A roof washing robot is hoisted from one hook, and this upright carries its whole weight, with a rated pull of 1300 N. It is welded onto a steel foot plate, and a horizontal jib of stainless bar, 20 mm wide and 15 mm deep, is welded to its head and runs rearward with its top 351 mm above the foot; the hook pulls 63.5 mm behind the upright's centre. A cross plate behind it steadies it by one M6 bolt, 195 mm above the foot, and it leaves the robot's cover through an opening 28 mm wide; ten a year, outdoors.

The hook's offset makes this a bending job: 1300 × 63.5 = 83 N m. I use solid 304 flat bar of the jib's own section, 20 wide and 15 deep. The two then meet in a plain 45 degree mitre with equal faces to weld, and the bar passes the 28 mm opening.

The full section has a modulus of 20 × 15²/6 = 750 mm³ and sees 110 MPa. The weakest place is the 6.6 mm bolt hole, which leaves 13.4 mm of width, or 502 mm³. There bending gives 165 MPa and the pull another 6, against a proof stress of 210 MPa. That is enough at the rated pull, but not generous, so the welded post should be proof loaded.

Sawing, one drilled hole and pickling after welding are all it needs.

The part in build123d (millimetres):

```python
"""Post. It stands on the foot plate at z = 95, with its centre at y = -3.5; z is up and +y rearward."""

from build123d import *

LUG = 6  # thickness of lugs, levers and feet
CLEAR = {3: 3.4, 4: 4.5, 5: 5.5, 6: 6.6, 8: 9, 10: 11, 16: 17.5}  # clearance holes
POST_W, POST_D, POST_Y, POST_TOP = 20, 15, -3.5, 446  # solid flat bar: the whole robot hangs on its mitre
FLOOR_Z = 83
FLANGE_HOLE = 18
BED_Z = FLOOR_Z + LUG
BRIDGE_Z = 308
Y = Vector(0, 1, 0)
Z = Vector(0, 0, 1)
DOWN = (Align.CENTER, Align.CENTER, Align.MAX)
CUT = Mode.SUBTRACT


def at(x, y, z, axis=Z, across=None):
    """A place whose z points along axis."""
    return Plane((x, y, z), x_dir=across, z_dir=axis).location


def sunk(places, depth):
    """The same places, further down their own z."""
    return [p * Pos(0, 0, -depth) for p in places]


def drill(places, d, depth, point=False):
    """Holes down the z of each place; a blind one ends in the drill's point."""
    with Locations(*places):
        Cylinder(d / 2, depth, align=DOWN, mode=CUT)
    if point:
        with Locations(*sunk(places, depth)):
            Cone(0, d / 2, 0.3 * d, align=DOWN, mode=CUT)


MITRE = Plane((0, POST_Y, POST_TOP - POST_D / 2), z_dir=(0, 1, 1))
POST_BOLT_PLACE = at(0, POST_Y - POST_D / 2, BRIDGE_Z - FLANGE_HOLE, -Y)

with BuildPart() as post:
    with BuildSketch(Plane.XY.offset(BED_Z + LUG)):
        with Locations((0, POST_Y)):
            Rectangle(POST_W, POST_D)
    extrude(amount=POST_TOP - FLOOR_Z)
    split(bisect_by=MITRE, keep=Keep.BOTTOM)
    drill([POST_BOLT_PLACE], CLEAR[6], POST_D)

result = post.part
```
